- Passes 2 kN of thrust, either way, from a 20 mm left-hand screw of 5 mm lead to a slide, through 3.175 mm balls on a 20.6 mm ball circle.
- Datum: z = 0 at the barrel's free end; angle 0 at one flange flat's middle. The track passes angle 0 at z = 24.
- Housing: bore 36 H7, face at z = 33. Flange to DIN 69051 form B: 58 round, 44 over flats, M6 screws on 47 at 45, 90, 135, 225, 270 and 315°.
- Three ball returns press into 10.5 H8 holes: −10° at z = 26.64, 110° at 19.97, 230° at 13.31. Their 3.5 mm channels end 26° either side.
- Wipers, 27.8 across, fill z = 0.2 to 5 and 38 to 42.8. M3 dog screws hold them at angle 0, z = 3 and 40.
- Greased through an M6 nipple in the flange's rim.
- No thread grinder available.
- 3,000 a year.

A quench would move the track, and it could not be ground true again. 31CrMoV9 can be turned and chased to size, then nitrided hard without a quench.

The bore is 21.2 mm, 0.6 mm clear of the screw all round, and runs straight through for the chasing tool. The gothic groove runs out into a 28 x 5 mm seat at each end, where the wipers go. That leaves 4 mm of barrel wall for the M3 threads.

Two ramps, 3.5 mm in diameter and slanted 40°, are drilled through each return's window. They carry the return's channel on into the groove, so a ball loses and regains its load gradually.

The grease port sits in the middle of the flange's thickness, at z = 38, level with the wiper seat's floor. A straight passage would break into the seat, so it slants 12° into the groove. A relief 1 mm wide under the flange lets the barrel and the flange's face be ground to their corner.

The model, in build123d:

```python
"""Ball nut."""

from math import atan, cos, pi, radians, sin, sqrt
from build123d import *

SCREW_D, LEAD = 20, 5
BALL_D, BALL_CIRCLE = 3.175, 20.6
LEAD_ANGLE = atan(LEAD / (pi * BALL_CIRCLE))
ARCH_R = 1.72  # of a flank, 0.54 ball diameters
AXIAL_PLAY = 0.03  # set at assembly by the balls' size group
ARCH_RISE = (ARCH_R - BALL_D / 2) / sqrt(2)  # a flank's centre, from a loaded ball's
ARCH_SHIFT = ARCH_RISE - AXIAL_PLAY / 4 - BALL_D / sqrt(8) * (1 / cos(LEAD_ANGLE) - 1)
CREST_R = 0.4  # rounds the edges that the balls climb; the flanks bear up to 68 degrees
TRACK_R = BALL_CIRCLE / 2
RELIEF_W, RELIEF_DEPTH = 1, 0.2  # at ground shoulders
NUT_L, BARREL_D = 43, 36 - 0.01  # 36 g6, for a housing bore of 36 H7
CHAMFER, SINK = 0.5, 0.3  # on the outer turned edges, and at the mouths of bolt and tapped holes
FLANGE_D, FLANGE_T, FLATS = 58, 10, 44
BOLT_CIRCLE, BOLT_D, BOLT_ANGLES = 47, 6.6, (45, 90, 135, 225, 270, 315)
BORE_D = 2 * BALL_CIRCLE - SCREW_D
SEAT_D, SEAT_DEPTH, SEAT_R = 28, 5, 0.5  # for the wipers
SET_D = 3
SET_IN = 3
PORT_D, PORT_THREAD, PORT_ANGLE = 6, 8, 247.5  # M6 for a DIN 71412 grease nipple
PORT_CORE, PORT_DEPTH = 5, 11
PASSAGE_D, PASSAGE_SLANT = 2.5, 12  # from the port, past the wiper's seat, into the groove
PORT_Z = NUT_L - FLANGE_T / 2
BARREL_L = NUT_L - FLANGE_T
SET_HOLES = ((SET_IN, BARREL_D / 2), (NUT_L - SET_IN, FLATS / 2))
GROOVE_Z = (NUT_L + LEAD) / 2  # where the groove passes angle 0, so that both wipers are alike
CIRCUITS = 3
WINDOW_D, FIRST_WINDOW = 10.5, -10
CLIMB, CROSSING, LIFT = 32, 22, 1.6  # degrees each way at which a ball starts to rise, and to change grooves; how far it rises
CHANNEL_R = 1.75
RAMP_AT, RAMP_SLANT, RAMP_L = 26, 40, 8  # ramps in the nut carry the channel on into the groove, slanted from the window's axis
WINDOW_ANGLES = [FIRST_WINDOW + i * (360 + 360 / CIRCUITS) for i in range(CIRCUITS)]
UP = (Align.CENTER, Align.CENTER, Align.MIN)
DOWN = (Align.CENTER, Align.CENTER, Align.MAX)


def wound(angle, z=0):
    """A place turned by angle along the left-hand helix that passes angle 0 at z."""
    return Location((0, 0, z - LEAD * angle / 360), (0, 0, angle))


def radial(angle, z, r=0):
    """A plane at radius r that faces away from the axis."""
    return Plane(Location((0, 0, z), (0, 0, angle)) * Plane.YZ.offset(r).location)


WINDOWS = [wound(angle, GROOVE_Z + LEAD / 2) for angle in WINDOW_ANGLES]
PASSAGE = radial(PORT_ANGLE, PORT_Z, (FLANGE_D - PORT_DEPTH) / 2).location * Rot(-PASSAGE_SLANT, 0, 0)


def coil(section, angle=360):
    """A section in the XZ plane, swept up the helix."""
    path = Edge.make_helix(LEAD, LEAD * angle / 360, TRACK_R, lefthand=True)
    return Solid.sweep(section.face(), path, is_frenet=True)


def groove_section(side):
    """The gothic arch with rounded edges: side 1 in the shaft, mirrored about the ball circle (-1) in the nut."""
    crest = SCREW_D / 2 + 0.01 - TRACK_R
    with BuildSketch() as arch:
        with Locations((ARCH_RISE, ARCH_SHIFT)):
            Circle(ARCH_R)
        with Locations((ARCH_RISE, -ARCH_SHIFT)):
            Circle(ARCH_R, mode=Mode.INTERSECT)
        with Locations((crest, 0)):
            Rectangle(BALL_D, 0.9 * LEAD, align=(Align.MIN, Align.CENTER))
        fillet(arch.vertices().group_by(Axis.X)[1].sort_by(Axis.Y)[1:3], CREST_R)
    return Plane((TRACK_R, 0, 0), x_dir=(side, 0, 0), z_dir=(0, -side, 0)) * arch.sketch


def ball_path(angle):
    """A ball's centre, angle degrees from the middle of its deflector."""
    across = sin(pi / 2 * max(-1, min(1, angle / CROSSING)))
    r = TRACK_R + LIFT * sin(pi / 2 * max(0, min(1, (CLIMB - abs(angle)) / CROSSING))) ** 2
    return Vector(r * cos(radians(angle)), r * sin(radians(angle)), LEAD * (across / 2 - angle / 360))


RAMPS = [window * Rot(mouth, 0, 0) * Pos(ball_path(RAMP_AT)) * radial(-RAMP_SLANT, 0).location for window in WINDOWS for mouth in (0, 180)]

with BuildPart() as nut:
    Cylinder(BARREL_D / 2, BARREL_L, align=UP)
    with Locations((0, 0, BARREL_L)):
        Cylinder(FLANGE_D / 2, FLANGE_T, align=UP)
    chamfer([e for e in nut.edges().filter_by(GeomType.CIRCLE) if e.radius > BARREL_D / 2 or e.center().Z < 1], CHAMFER)
    Box(FLATS, 2 * FLANGE_D, NUT_L, align=UP, mode=Mode.INTERSECT)
    with BuildSketch(Plane.XY.offset(BARREL_L)):
        Circle(BARREL_D / 2 + 1)
        Circle(BARREL_D / 2 - RELIEF_DEPTH, mode=Mode.SUBTRACT)
    extrude(amount=-RELIEF_W, mode=Mode.SUBTRACT)
    Cylinder(BORE_D / 2, NUT_L, rotation=(0, 0, 60), align=UP, mode=Mode.SUBTRACT)
    with Locations((0, 0, 0), (0, 0, NUT_L - SEAT_DEPTH)):
        Cylinder(SEAT_D / 2, SEAT_DEPTH, rotation=(0, 0, 60), align=UP, mode=Mode.SUBTRACT)
    fillet([e for e in nut.edges().filter_by(GeomType.CIRCLE) if abs(e.radius - SEAT_D / 2) < 0.01 and 1 < e.center().Z < NUT_L - 1], SEAT_R)
    with Locations([wound(180, GROOVE_Z % LEAD + turn * LEAD) for turn in range(NUT_L // LEAD)]):
        add(coil(groove_section(-1)), mode=Mode.SUBTRACT)  # cut to size, nitrided and polished, not ground
    with Locations([Rot(0, 0, a) * Pos(BOLT_CIRCLE / 2, 0, NUT_L) for a in BOLT_ANGLES]):
        CounterSinkHole(BOLT_D / 2, BOLT_D / 2 + SINK, FLANGE_T, counter_sink_angle=90)
    with Locations([window * Rot(0, 90, 0) for window in WINDOWS]):
        Cylinder(WINDOW_D / 2, BARREL_D / 2 + 1, align=UP, mode=Mode.SUBTRACT)
    with Locations(RAMPS):
        Cylinder(CHANNEL_R, RAMP_L, mode=Mode.SUBTRACT)
    with Locations([radial(0, z, r) for z, r in SET_HOLES]):
        CounterSinkHole(SET_D / 2, SET_D / 2 + SINK, FLANGE_T, counter_sink_angle=90)
    with Locations(radial(PORT_ANGLE, PORT_Z, FLANGE_D / 2)):
        CounterSinkHole(PORT_D / 2, PORT_D / 2 + SINK, PORT_THREAD, counter_sink_angle=90)
        Hole(PORT_CORE / 2, PORT_DEPTH)
    with Locations(radial(PORT_ANGLE, PORT_Z, FLANGE_D / 2 - PORT_DEPTH)):
        Cone(0, PORT_CORE / 2, 0.3 * PORT_CORE, align=DOWN, mode=Mode.SUBTRACT)
    with Locations(PASSAGE):
        Cylinder(PASSAGE_D / 2, BARREL_D / 2, align=DOWN, mode=Mode.SUBTRACT)

result = nut.part
```
